The control panel of a benchtop robot hangs between two flat end caps, and this part ties one cap to the end of the frame's side member. From the middle of its seat on that end, the member has M5 threads, 12 mm deep, 20 mm above and 20 mm below; the cap stands square to the seat, 13 mm outboard of the thread line, with 3.4 mm holes 29 mm above and below, 5 mm in front of the seat. A person leaning on the panel can put 150 N on one corner, up to 60 mm in front of the seat, there is room 25 mm deep and 90 mm high inside the panel, and 600 are needed a year for left and right ends.

Two faces at right angles have to be joined, so a small block milled from 10 mm 6061 plate does it without a bend to hold square. It is 26 mm wide, which puts its side face 13 mm from the thread line, flat on the cap.

Two M5 screws go in from the front. Their counterbores are 5.5 mm deep, so the 5 mm heads sink in, and 4.5 mm of metal stays under them. The cap's M3 threads lie at half the thickness, with 3.5 mm of metal on each side, and 2.75 mm clear of the counterbores. Pushed down at the very front, the cap turns about the two M3 screws, 55 mm behind: 150 x 55 / 58 = 142 N each. With 75 N of direct shear that makes 161 N, or 32 MPa on 5 mm².

The height of 74 mm leaves 8 mm beyond each M3 axis. The hole pattern is symmetric, so turning the block over makes it fit the other end.

The part in build123d (millimetres):

```python
"""Panel bracket."""

from build123d import *

RIGHT = (1, 0, 0)
FRONT = (0, -1, 0)
CUT = Mode.SUBTRACT
PITCH = {3: 0.5, 4: 0.7, 5: 0.8, 6: 1, 10: 1.5}
CLEAR = {3: 3.4, 4: 4.5, 5: 5.5, 6: 6.6}
COUNTERBORE = {3: 6.5, 4: 8, 5: 9.5}
SIDE_PORTS = (33, 73)
BRACKET_W, BRACKET_T, BRACKET_H, BRACKET_SCREW = 26, 10, 74, 29


def frame(origin, z_dir, x_dir=None):
    return Plane(origin, x_dir=x_dir or ((0, 1, 0) if abs(z_dir[0]) > 0.9 else (1, 0, 0)), z_dir=z_dir).location


def mid(size):
    return -size / 2, size / 2


def both(*values):
    return [side * value for value in values for side in (-1, 1)]


def grid(xs, ys, zs):
    """All points with these coordinates; each is a number or a list."""
    xs, ys, zs = ([v] if isinstance(v, (int, float)) else v for v in (xs, ys, zs))
    return [(x, y, z) for x in xs for y in ys for z in zs]


def outline(plane, corners):
    """A sketch through corners (a, b) or (a, b, radius)."""
    with BuildSketch() as sketch:
        with BuildLine():
            Polyline(*[c[:2] for c in corners], close=True)
        make_face()
        for a, b, *radius in corners:
            if radius and radius[0]:
                fillet(sketch.vertices().sort_by_distance((a, b, 0))[0], radius[0])
    return plane * sketch.sketch


def prism(plane, corners, amount, mode=Mode.ADD):
    extrude(outline(plane, corners), amount=amount, dir=plane.z_dir, mode=mode)


def rounded(a, b, radius):
    """The corners of a rectangle between these limits."""
    return [(a[0], b[0], radius), (a[1], b[0], radius), (a[1], b[1], radius), (a[0], b[1], radius)]


def holes(points, way, d, depth, counterbore=None, countersink=None, point=False):
    """Holes into a face that looks toward way; counterbore is (diameter, depth)."""
    top = (Align.CENTER, Align.CENTER, Align.MAX)
    with Locations(*[frame(p, way) for p in points]):
        Cylinder(d / 2, depth, align=top, mode=CUT)
        if counterbore:
            Cylinder(counterbore[0] / 2, counterbore[1], align=top, mode=CUT)
        if countersink:
            Cone(d / 2, countersink / 2, (countersink - d) / 2, align=top, mode=CUT)
        if point:
            with Locations((0, 0, -depth)):
                Cone(0, d / 2, 0.3 * d, align=top, mode=CUT)


def tapped(points, way, size, depth):
    """Blind tapped holes, drilled three pitches deeper than the thread."""
    holes(points, way, size - PITCH[size], depth + 3 * PITCH[size], counterbore=(size, depth), point=True)


def along_y(y):
    """Sketches in (x, z) that are extruded toward -y."""
    return Plane.XZ.offset(-y)


BRACKET_Z = sum(SIDE_PORTS) / 2

with BuildPart() as bracket:
    prism(along_y(0), rounded(mid(BRACKET_W), mid(BRACKET_H), 2), BRACKET_T)
    holes(grid(0, -BRACKET_T, [z - BRACKET_Z for z in SIDE_PORTS]), FRONT, CLEAR[5], BRACKET_T, counterbore=(COUNTERBORE[5], 5.5))
    tapped(grid(BRACKET_W / 2, -BRACKET_T / 2, both(BRACKET_SCREW)), RIGHT, 3, 8)

result = bracket.part
```
